Between a robot's tilting wrist body and its last gearbox, this part holds both the gearbox and the motor that drives it, and passes on up to 1,500 N m of tilting and 1,000 N m of twisting moment; its own mass comes off the payload. The body offers a flat face with a 138 mm bore and eight M8 threads on a 152 mm circle. The motor lies in that bore, its face 4 mm inside, with a 95 mm spigot, four M8 screws on a 115 mm circle and a 30 x 47 x 7 mm shaft seal. The gearbox's flange, 170 mm across with holes for the same eight screws, sits 59 mm in front of the body's face, and its 136 mm rear reaches 30 mm back. Both joints are clocked by 6 mm pins, the gearbox needs grease, and an M6 screw holds a clamp for the tool's lines on the outside. Yearly need: 200.

Everything here lies on one axis, so the part is turned from bar from both ends. 7075-T6 has the strength of a good steel casting at 2.8 g/cm3, which leaves more for the payload.

At the back a 4 mm spigot centres it in the body, with the motor's 95 mm seat and the 47 mm seal bore inside. At the front a 136 mm pocket, 31 mm deep, takes the gearbox's rear. A 14 mm web stays between seal bore and pocket. Two M10 x 1 grease ports run through it to the centre.

Eight 9 mm holes go right through, so one set of long screws clamps gearbox, nose and body together. At 1,500 N m the most loaded one sees 4 x 1,500 / (8 x 0.152) = 4.9 kN, little for an M8.

The motor's threads are 17 mm deep. A small flat is milled for the line clamp, and a 6 mm hole in the rim takes a gauge for setting the joint's zero.

The part in build123d (millimetres):

```python
"""Nose."""

import math
from collections import namedtuple
from functools import cache
from build123d import *

FIT = 0.04  # clearance, taken off the spigot: h7 in H7
LEAD = 0.8  # lead-in chamfer
POINT, JIG_POINT = 140, 118  # angles of the drills' points: carbide, and on the drill press
Thread = namedtuple("Thread", "pitch drill clear head sink socket")
M = {3: Thread(0.5, 2.5, 3.4, 5.5, 6.5, 2.5), 4: Thread(0.7, 3.3, 4.5, 7, 8, 3), 5: Thread(0.8, 4.2, 5.5, 8.5, 10, 4),
     6: Thread(1, 5, 6.6, 10, 11, 5), 8: Thread(1.25, 6.8, 9, 13, 15, 6), 10: Thread(1.5, 8.5, 11, 16, 18, 8),
     12: Thread(1.75, 10.2, 13.5, 18, 20, 10), 16: Thread(2, 14, 17.5, 24, 26, 14), 20: Thread(2.5, 17.5, 22, 30, 36, 17), 24: Thread(3, 21, 26, 36, 40, 19)}
PORT_PITCH = {10: 1, 16: 1.5, 25: 1.5}
PORT_THREAD = 13
Holes = namedtuple("Holes", "face spots kind d depth sink point", defaults=(0, POINT))
Seat = namedtuple("Seat", "face steps lead", defaults=(LEAD,))  # a stepped bore: (diameter, depth) from the mouth inward
Ring = namedtuple("Ring", "count size circle start", defaults=(0,))  # a circle of screws
Pin = namedtuple("Pin", "d radius angle")  # a dowel that clocks a flange
DOWELS, GAUGE_D, GAUGE_DEPTH = {6: 16, 10: 24, 16: 28}, 6, 8  # length by diameter


def up(z, x=0, y=0):
    return Plane((x, y, z), (1, 0, 0), (0, 0, 1))


def down(z, x=0, y=0):
    return Plane((x, y, z), (1, 0, 0), (0, 0, -1))


def front(x, y=0, z=0):
    return Plane((x, y, z), (0, 1, 0), (1, 0, 0))


def polar(r, angle):
    return r * math.cos(math.radians(angle)), r * math.sin(math.radians(angle))


def around(ring):
    return [polar(ring.circle / 2, ring.start + 360 * k / ring.count) for k in range(ring.count)]


def corners(x, y):
    return [(x, y), (-x, y), (-x, -y), (x, -y)]


def pilot_radius(d):
    return (d - FIT) / 2


def clear(face, ring, depth, sink=0):
    return Holes(face, around(ring), "clear", ring.size, depth, sink)


def tapped(face, ring, depth, kind="tap"):
    return Holes(face, around(ring), kind, ring.size, depth)


def pinned(face, pin, facing=False, point=JIG_POINT):
    """The hole for half of a dowel; facing: the pin's angle is counted on the mating face, and is mirrored here."""
    return Holes(face, [polar(pin.radius, -pin.angle if facing else pin.angle)], "dowel", pin.d, DOWELS[pin.d] / 2, point=point)


def radial(plane, radius, angle, height):
    """A face on a drum that stands on the plane."""
    out = polar(1, angle)
    return Plane(plane.location * Plane((radius * out[0], radius * out[1], height), (0, 0, 1), (*out, 0)).location)


def gauge(*place):
    """A mastering hole. Each joint has one on either link, and is at its zero when a two-pin gauge enters both"""
    return Holes(radial(*place), [(0, 0)], "dowel", GAUGE_D, GAUGE_DEPTH, point=JIG_POINT)


Motor = namedtuple("Motor", "frame corner flange length cap_d cap_l spigot spigot_h screws shaft shaft_l end_screw socket_z ribs kg")
WRIST_MOTOR = Motor(100, 134, 10, 170, 80, 22, 95, 3, Ring(4, 8, 115, 45), 19, 55, 8, 114, 0, 6)
Reducer = namedtuple("Reducer", "od body carrier length low high bore case out case_pin out_pin case_tapped through ratio rated kg lid", defaults=(0,))
TWIST_REDUCER = Reducer(170, 136, 112, 60, 12, 30, 32, Ring(8, 8, 152, 22.5), Ring(9, 10, 60), Pin(6, 76, 45), Pin(6, 46, 60), False, False, 121, 410, 6.5)
Bearing = namedtuple("Bearing", "bore od width")
TWIST_SEAL = Bearing(30, 47, 7)
BODY_Y = 85
NOSE_FROM = 118
TWIST_X = 207
NOSE_SPIGOT = 4
NOSE_TO = TWIST_X - TWIST_REDUCER.high
BODY_NOSE_SEAT = Seat(front(NOSE_FROM), [(138, NOSE_SPIGOT + WRIST_MOTOR.flange + 4)])  # as deep as the motor's flange reaches
NOSE_L = NOSE_TO - NOSE_FROM
NOSE_HOLES = [clear(up(NOSE_L), TWIST_REDUCER.case, NOSE_L), tapped(down(-NOSE_SPIGOT), WRIST_MOTOR.screws, 17)]
NOSE_R = BODY_Y - 0.5
NOSE_PORTS = [Holes(radial(up(0), NOSE_R, angle, 21), [(0, 0)], "port", 10, NOSE_R - 17) for angle in (90, 270)]  # grease for the twist
NOSE_CLAMP_TAP, NOSE_FLAT = Holes(radial(up(0), NOSE_R - 1, 0, 40), [(0, 0)], "tap", 6, 10), 40
NOSE_PIN = TWIST_REDUCER.case_pin._replace(angle=135)
NOSE_PINS = [pinned(up(NOSE_L), TWIST_REDUCER.case_pin, True), pinned(down(0), NOSE_PIN, True)]
NOSE_GAUGE = gauge(up(0), NOSE_R, 180, NOSE_L - 12)


def outline(points, plane=Plane.XY):
    """A sketch through corners; a corner's third number is its radius."""
    area = sum(a[0] * b[1] - b[0] * a[1] for a, b in zip(points, [*points[1:], points[0]]))
    with BuildSketch(plane) as sketch:
        Polygon(*[p[:2] for p in (points if area > 0 else points[::-1])], align=None)
        for x, y, r in (p for p in points if len(p) > 2):
            fillet(sketch.vertices().sort_by_distance((x, y, 0))[0], r)
    return sketch.sketch


def spin(points, plane=Plane.XY, mode=Mode.ADD):
    """Revolves (radius, height) corners about the plane's normal."""
    revolve(outline(points, Plane(plane.origin, plane.x_dir, -plane.y_dir)), Axis(plane.origin, plane.z_dir), mode=mode)


def pad(points, plane, amount, taper=0, mode=Mode.ADD):
    extrude(outline(points, plane), amount, taper=taper, mode=mode)


def oblong(w, h, r=0, x=0, y=0):
    return [(x + a, y + b, r) if r else (x + a, y + b) for a, b in corners(w / 2, h / 2)]


def drilled_depth(holes):
    """How deep the full diameter of a blind hole's drill goes."""
    return holes.depth + (3 * M[holes.d].pitch if holes.kind == "tap" else 2)


def hole_section(holes):
    r, depth = holes.d / 2, holes.depth
    if holes.kind in ("tap", "dowel"):
        core, end = M[holes.d].drill / 2 if holes.kind == "tap" else r - FIT, drilled_depth(holes)
        return [(0, 0), (r, 0), (r, -depth), (core, -depth), (core, -end), (0, -end - core / math.tan(math.radians(holes.point / 2)))]
    if holes.kind == "port":
        core = r - PORT_PITCH[holes.d] / 2
        return [(0, 0), (r, 0), (r, -PORT_THREAD), (core, -PORT_THREAD), (core, -depth), (0, -depth - (holes.point == JIG_POINT) * core / math.tan(math.radians(JIG_POINT / 2)))]
    if holes.kind == "way":
        return [(0, 0), (r, 0), (r, -depth), (0, -depth - r / math.tan(math.radians(JIG_POINT / 2)))]
    if holes.kind == "clear":
        r, wide = M[holes.d].clear / 2, M[holes.d].sink / 2
        if holes.sink:
            return [(0, 3), (wide, 3), (wide, -holes.sink), (r, -holes.sink), (r, -depth), (0, -depth)]
    return [(0, 0), (r, 0), (r, -depth), (0, -depth)]


@cache
def turned(points):
    with BuildPart() as body:
        spin(list(points))
    return body.part


def drill(*patterns):
    add([holes.face.location * Pos(x, y) * turned(tuple(hole_section(holes))) for holes in patterns for x, y in holes.spots], mode=Mode.SUBTRACT)


def seat_section(seat):
    points, top = [(0, 0)], 0
    for d, depth in seat.steps:
        points += [(d / 2 + seat.lead, -top), (d / 2, -top - seat.lead), (d / 2, -depth)]
        top = depth
    return points + [(0, -top)]


def bore(*seats):
    for seat in seats:
        spin(seat_section(seat), seat.face, Mode.SUBTRACT)


NOSE_FRONT = Seat(up(NOSE_L), [(TWIST_REDUCER.body, TWIST_REDUCER.length - TWIST_REDUCER.high + 1)])
NOSE_BACK = Seat(down(-NOSE_SPIGOT), [(WRIST_MOTOR.spigot, 4), (TWIST_SEAL.od, 18), (38, NOSE_L)])

r, spigot = NOSE_R, pilot_radius(BODY_NOSE_SEAT.steps[0][0])
with BuildPart() as nose:
    spin([(0, -NOSE_SPIGOT), (spigot - LEAD, -NOSE_SPIGOT), (spigot, LEAD - NOSE_SPIGOT), (spigot, 0), (r, 0), (r, NOSE_L), (0, NOSE_L)])
    bore(NOSE_FRONT, NOSE_BACK)
    pad(oblong(NOSE_FLAT, NOSE_FLAT), NOSE_CLAMP_TAP.face, 2, mode=Mode.SUBTRACT)
    drill(*NOSE_HOLES, *NOSE_PORTS, *NOSE_PINS, NOSE_GAUGE, NOSE_CLAMP_TAP)

result = nose.part
```
